Needed: the joint between a cargo drone's landing leg and the underside of its hub, 200 a year. Datum: the leg's axis, along x, at the joint's middle.

1. The leg is a painted tube, 25 mm outside, that enters level. It must slide in by hand and come out again when bent.
2. An M5 × 40 bolt with a lock nut crosses leg and joint along y, at x 0.
3. The hub's plate is flat, 21 mm above the axis. Four M5 screws come down through it at (±28, ±20.5) mm and reach 8 mm below its face.
4. In a hard landing the ground pushes up with 690 N, 299 mm out along x from the middle.
5. It works outdoors and gets wet.

The leg acts as a lever, so length matters more than bulk. I mill an 80 mm long block from 7075 and have it black anodised, since bare 7075 pits in the wet. At its outer end the landing load leaves 690 × 0.259 = 179 N m. The block tips about that edge, and the two inner screws, 68 mm away, hold it with about 1.3 kN each.

An 8 mm flange, 52 mm wide, lies against the plate and takes the four M5 threads right through. Below it hangs a boss 33 mm wide, with 10 mm corners at the bottom. Its bore of 25.3 mm lets the painted tube slide in and leaves almost 4 mm of wall; both mouths have a small lead-in.

One 5.5 mm cross hole takes the bolt. Over a 33 mm boss, the 40 mm bolt still reaches through its lock nut. With the bolts of both its joints out, a bent leg pulls free while the joints stay on the hub.

The part in build123d (millimetres):

```python
"""Leg socket. The leg runs along x through the origin."""

from build123d import *

CLEAR = {3: 3.4, 4: 4.5, 5: 5.5, 6: 6.6, 8: 9}  # ISO 273, medium
LEAD_IN = 0.5
PLATE_T = 3
HUB_HALF = 30  # half the gap between the plates
HUB_FACE = HUB_HALF + PLATE_T
HIP_Z = -54
HIP_L = 80
HIP_W = 52
HIP_FLANGE = 8
HIP_BOSS = 33
HIP_ROUND = 10
HIP_SCREW = (28, 20.5)
HIP_BORE = 25.3


def four(x, y):
    return [(x, y), (-x, y), (-x, -y), (x, -y)]


def holes(plane, points, d, depth):
    """Holes that start on a plane and run against its normal."""
    with Locations(plane), Locations(*points):
        Cylinder(d / 2, depth, align=(Align.CENTER, Align.CENTER, Align.MAX), mode=Mode.SUBTRACT)


def spin(outside, inside=(), axis=Axis.Z, mode=Mode.ADD):
    """Revolves an outer and an inner contour, both given from the low end to the high one."""
    loop = [*outside, *(reversed(inside) if inside else [(0, outside[-1][1]), (0, outside[0][1])])]
    points = [(z, 0, d / 2) if axis == Axis.X else (d / 2, 0, z) for d, z in dict.fromkeys(loop)]
    revolve(Face(Wire.make_polygon(points)), axis, mode=mode)


def level(z, up=1):
    """A level plane that looks up or down and keeps x; looking down, its y is the piece's -y."""
    return Plane((0, 0, z), (1, 0, 0), (0, 0, up))


def flank(y, side=1):
    """An upright plane at y that looks toward +y or -y; its points are (x, -z) or (x, z) in turn."""
    return Plane((0, y, 0), (1, 0, 0), (0, side, 0))


def side_holes(y, side, points, d, depth):
    """Holes at (x, z) that enter at y from the +y or -y side."""
    holes(flank(y, side), [(x, -side * z) for x, z in points], d, depth)


def bore_out(d, z0, z1, axis=Axis.Z):
    """A through bore with a lead-in at both ends."""
    spin([(d + 2 * LEAD_IN, z0), (d, z0 + LEAD_IN), (d, z1 - LEAD_IN), (d + 2 * LEAD_IN, z1)], axis=axis, mode=Mode.SUBTRACT)


HIP_TOP = -HUB_FACE - HIP_Z

with BuildPart() as socket:
    with BuildSketch(Plane.YZ) as section:
        with Locations((0, HIP_TOP)):
            Rectangle(HIP_BOSS, HIP_TOP + HIP_BOSS / 2, align=(Align.CENTER, Align.MAX))
        fillet(section.vertices().group_by(Axis.Y)[0], HIP_ROUND)
        with Locations((0, HIP_TOP - HIP_FLANGE / 2)):
            Rectangle(HIP_W, HIP_FLANGE)
    extrude(amount=HIP_L / 2, both=True)
    bore_out(HIP_BORE, -HIP_L / 2, HIP_L / 2, Axis.X)
    holes(level(HIP_TOP), four(*HIP_SCREW), 5, HIP_FLANGE)
    side_holes(HIP_BOSS / 2, 1, [(0, 0)], CLEAR[5], HIP_BOSS)

result = socket.part
```
